- Stiffens the inside corner where a crane's jib beam meets its upright post.
- Datum: the line where the beam's top face meets the post's face. The angle between the two is 89.65°, as the beam rises slightly away from the post.
- The beam is 80 mm wide and the post 100 mm; the part sits on their common middle plane.
- A weld bead runs along the corner itself.
- Room: a sloping brace meets the post 118 mm above the beam. Along the beam the next member is more than 400 mm away.
- Load: up to 5 kN downward passes the whole joint, from the load and the jib's weight. With the load 3.7 m out, a bending moment of about 16 kNm passes too, mainly as a pull in the brace and in a chord above it, and a push in the beam.
- Environment: indoors, dusty.
- Quantity: 200 a year.

A flat plate on edge is enough here, so the rib is laser-cut from 10 mm S235 and welded to both faces.

It reaches 30 mm along the beam and 40 mm up the post. Even if it took the joint's whole 5 kN, the 32 mm of its edge that touches the post would see 5000 / (32 x 10) = 16 N/mm² in shear. The moment pulls on it as well: the brace and the chord stretch a little, so the beam bends down and tends to open the corner. Even if half of the 16 kNm stayed in the beam as bending, its top face would see 8000000 / 67700 = 118 N/mm² of pull, with its section modulus of 67700 mm³; the push in the beam only eases that. The rib is welded to this face and is pulled about as hard, half of the 235 N/mm² at which S235 yields.

The corner at the datum is cut off by 8 mm; a sharp one would ride on the weld bead and hold the rib off both faces. The opposite corner has the same 8 mm bevel. The post-side edge leans by 0.35°, 0.24 mm at the top, so it lies flat on the post. The laser cuts that slope at no extra cost.

The model, in CadQuery:

```python
"""Root rib; x runs along the beam and y up the post from the datum, and the joint's middle plane is at z = 5."""

from math import radians, tan
import cadquery as cq

RIB_T = 10  # plate thickness
CAMBER = 0.35  # degrees; the beam rises by 0.6% away from the post, against its sag under load
ROOT_RIB_L, ROOT_RIB_H, ROOT_RIB_BEVEL = 30, 40, 8

lean, bevel = tan(radians(CAMBER)), ROOT_RIB_BEVEL
rib = (
    cq.Workplane("XY")
    .polyline([
        (bevel, 0),
        (ROOT_RIB_L, 0),
        (ROOT_RIB_L, ROOT_RIB_H - bevel),
        (ROOT_RIB_L - bevel, ROOT_RIB_H),
        (ROOT_RIB_H * lean, ROOT_RIB_H),
        (bevel * lean, bevel),
    ])
    .close()
    .extrude(RIB_T)
)

result = rib
```
